A servo board sits on the outside of a robot arm's joint housing and needs a removable lid.

- Seat: a flat deck, 136 × 92 mm, with 22 mm corner radii. Datum: its middle.
- Two 2.9 mm tapping screws enter the deck at x = ±54 mm, y = 0. They are driven from outside.
- The board is 84 × 46 mm, centred. Its plugs stand 15 mm above the deck, and the leads loop to 22 mm.
- The outside must wipe clean and have no sharp edges, since staff handle the arm.
- The lid carries no load beyond knocks.
- 80 a year.

With 80 lids a year and no load, printing in PA12 needs no mould and allows deep screw posts inside a thin shell.

The lid is 30 mm high with a 2.4 mm wall. That leaves 27.6 mm inside, above the 22 mm loops. Its sides lean inward and the top edge has a 12 mm radius, so a cloth runs over it.

Long screws from the roof would squeeze the shell. Instead, two 9.5 mm posts hang from the rounded ends down to the deck, and the screw heads bear on 3 mm of material at their feet. The 6.2 mm shafts above pass the 5.6 mm heads and the driver.

The posts run right up into the roof. Posts that ended at 26 mm would stop up to 1.6 mm under the roof's inside and join the shell on their outer side only, and liquid could run from the shafts onto the board.

Left open, the shafts would be holes about 26 mm deep, where no cloth reaches. So each gets a soft push-in plug, 10 mm long, and 6.5 mm across so that it grips in the 6.2 mm hole. The outside falls 2 mm across the hole, so the plug's end is slanted to match and lies flush to within 0.5 mm. A pointed tool lifts the plug out when the lid has to come off.

CAD program (CadQuery, mm):

```python
"""Yaw lid."""

import math
import cadquery as cq

PRINT_WALL = 2.4  # wall of the printed covers

BULGE_L = 136
BULGE_W = 92
BULGE_H = 30
BULGE_SCREWS = [(-54, 0), (54, 0)]


def ring(height, less, by=0):
    """The bulge's outline at a height, drawn in by its lean and by an even wall."""
    x, y = BULGE_L / 2 - less - by, BULGE_W / 2 - less - by
    radius = 22 - less / 2 - by
    u, v = x - radius, y - radius
    m = radius * math.sqrt(0.5)
    return (
        cq.Workplane("XY", origin=(0, 0, height))
        .moveTo(u, -y)
        .threePointArc((u + m, -v - m), (x, -v))
        .lineTo(x, v)
        .threePointArc((u + m, v + m), (u, y))
        .lineTo(-u, y)
        .threePointArc((-u - m, v + m), (-x, v))
        .lineTo(-x, -v)
        .threePointArc((-u - m, -v - m), (-u, -y))
        .close()
        .val()
    )


def crowned(top, edge, wall=0):
    """A lofted body, cut off at the height top, with a round edge there, or the room inside its even wall."""
    by = wall * math.hypot(1, 9 / (BULGE_H + 2))
    body = cq.Solid.makeLoft([ring(0, 0, by), ring(BULGE_H + 2, 9, by)], True)
    return (
        cq.Workplane(obj=body)
        .split(cq.Face.makePlane(basePnt=(0, 0, top - wall), dir=(0, 0, 1)))
        .solids("<Z")
        .faces(">Z")
        .edges()
        .fillet(edge - wall)
    )


def discs(d, low, high):
    return cq.Workplane("XY", origin=(0, 0, low)).pushPoints(BULGE_SCREWS).circle(d / 2).extrude(high - low)


# leaves the lid its screw posts, from the deck into the roof
room = crowned(BULGE_H, 12, PRINT_WALL).cut(discs(9.5, 0, BULGE_H))

lid = (
    crowned(BULGE_H, 12)
    .cut(room)
    .cut(discs(3.2, 0, 3))
    .cut(discs(6.2, 3, BULGE_H))  # each is shut by a soft plug
)

result = lid
```
